Students work next to a rover whose steering belt runs openly between two plates, and fingers must be kept out of the four places where it meets its pulleys. Measure from the large pulley's axis and the underside of the upper plate, which is 4 mm aluminium. The large pulley has 72 teeth of 5 mm pitch, a radius of 56.7 mm and no flanges. The small one has 24 teeth and flanges of 21.1 mm radius; it sits 110.9 mm ahead and slides 2 mm either way to tension the belt. The belt lies 5 to 30 mm down, its tooth tips 2.5 mm inside the pitch line. The lower plate is 40 mm down. One guard a year, in dry sand, for a finger's push.

The safest guard is one that leaves no space: a block that fills the inside of the belt loop. Its outline has arcs, slanted sides and deep screw pockets, and only one is needed, so it is sintered in PA12.

The block hangs 32 mm down, 2 mm past the belt's lower edge and 8 mm short of the lower plate. It keeps 1.5 mm from the belt's teeth and from the large pulley, too little for a finger. Round the small pulley the opening is stretched by 4 mm, so that the pulley can slide. On the line between the axes its flanges stand 2.75 mm from the block, 0.75 mm with the pulley slid fully in and 4.75 mm fully out, still too little for a finger.

Two M4 screws, 72 mm ahead of the axis and 18 mm to each side, go up into the plate. Their 12 mm pockets leave a 6.5 mm floor, so 10 mm screws reach 3.5 mm into the thread.

The part in build123d (millimetres):

```python
"""Nip guard. Hangs under the deck inside the belt, and closes the four nips where the belt runs onto its pulleys."""

import math
from build123d import *

CLEAR = {2.5: 2.9, 3: 3.4, 4: 4.5, 5: 5.3, 6: 6.6, 8: 9}  # ISO 273
BELT_PITCH = 5
SMALL_TEETH = 24
LARGE_TEETH = 72
BELT_CENTRES, BELT_TAKE_UP = 110.9, 4
NIP_GAP, NIP_GUARD_H, NIP_GUARD_FLOOR, NIP_SCREWS = 1.5, 32, 6.5, [(-72, -18), (-72, 18)]  # fills the belt's loop
DOWN = (0, 0, -1)


def polar(radius, angle):
    return radius * math.cos(math.radians(angle)), radius * math.sin(math.radians(angle))


def facing(point, way):
    """The place at point whose z axis points that way."""
    return Plane(point, z_dir=way).location


def pitch_radius(teeth):
    return teeth * BELT_PITCH / (2 * math.pi)


BELT_LAND = 0.57
BELT_TOOTH = [(0.6, 1.9), (1.3, 1.2), (1.5, 0)]
LARGE_R, SMALL_R, SMALL_FLANGE = pitch_radius(LARGE_TEETH), pitch_radius(SMALL_TEETH), 2
BELT_WRAP = 90 + math.degrees(math.asin((LARGE_R - SMALL_R) / BELT_CENTRES))  # of the large pulley, to each side

inside = BELT_LAND + BELT_TOOTH[0][1] + NIP_GAP
(x0, y0), (x1, y1) = polar(LARGE_R - inside, BELT_WRAP), polar(SMALL_R - inside, BELT_WRAP)
with BuildPart() as guard:
    with BuildSketch() as outline:
        Polygon((x0, y0), (x1 - BELT_CENTRES, y1), (x1 - BELT_CENTRES, -y1), (x0, -y0), align=None)
        Circle(LARGE_R - BELT_LAND + NIP_GAP, mode=Mode.SUBTRACT)
        with Locations((-BELT_CENTRES, 0)):
            SlotCenterToCenter(BELT_TAKE_UP, 2 * (SMALL_R + SMALL_FLANGE) + NIP_GAP, mode=Mode.SUBTRACT)
        fillet(outline.vertices().filter_by(lambda v: abs(v.Y) > 1), 1)
    extrude(amount=NIP_GUARD_H, dir=DOWN)
    with Locations(*[facing((*p, -NIP_GUARD_H), DOWN) for p in NIP_SCREWS]):
        CounterBoreHole(CLEAR[4] / 2, 6, NIP_GUARD_H - NIP_GUARD_FLOOR)

result = guard.part
```
